A spray stalk on a farm drone is an aluminium tube, 22 mm outside and 19 inside, that swings on an M6 bolt through it 32 mm from its tail end; this part closes that end and keeps the tube round where it is loaded. Two saddle washers squeeze the tube at the bolt, and stop pins meet it 6 mm from the end, with 470 N when somebody pushes 50 N at the far end, 246 mm beyond the bolt. The tail swings beneath a plate 41 mm from the pivot, a cable enters the tube 143 mm beyond the bolt, everything is wetted with farm chemicals, and 8,000 are needed a year.

Both loads try to flatten a 1.5 mm wall, so I fill the tail with a solid plug instead of a thin cap. It is 18.8 mm across, a light sliding fit, and 42 mm long: it backs the wall at the stop pins and runs 10 mm past the bolt's axis, far short of the cable.

A moulded piece that thick would sink or hold voids, so it is turned from nylon rod and cross-drilled in a jig. Nylon doesn't corrode against the aluminium.

The bolt's hole is 6.6 mm, so the bolt locates in the tube and not in the plug, and it also keeps the plug from coming out. A 2 mm head, as wide as the tube, covers the sawn end. Its corner sweeps 36 mm from the pivot and passes the plate by 5 mm. The inner end has a 1 mm chamfer to find the bore.

The model, in OpenSCAD:

```openscad
// Tube plug. Closes the stalk's tail, and keeps it round under the pivot bolt and on the stops; z = 0 is the tube's end.

$fn = 96;
eps = 0.1;

CLEAR_M6 = 6.6;  // clearance hole
STALK_D = 22;
STALK_WALL = 1.5;
STALK_TAIL = 32;
TAIL_PLUG_D = STALK_D - 2 * STALK_WALL - 0.2;
TAIL_PLUG_L = STALK_TAIL + 10;
TAIL_CAP = 2;

TAIL_PLUG = [
    [TAIL_PLUG_D / 2 - 1, TAIL_PLUG_L],
    [TAIL_PLUG_D / 2, TAIL_PLUG_L - 1],
    [TAIL_PLUG_D / 2, 0],
    [STALK_D / 2, 0]
];

module plug() {
    difference() {
        rotate_extrude()
            polygon(concat(
                [[0, TAIL_PLUG_L]],
                TAIL_PLUG,
                [[STALK_D / 2, -TAIL_CAP], [0, -TAIL_CAP]]
            ));

        translate([0, 0, STALK_TAIL])
            rotate([0, 90, 0])
                cylinder(d = CLEAR_M6, h = TAIL_PLUG_D + 2 * eps, center = true);
    }
}

plug();
```
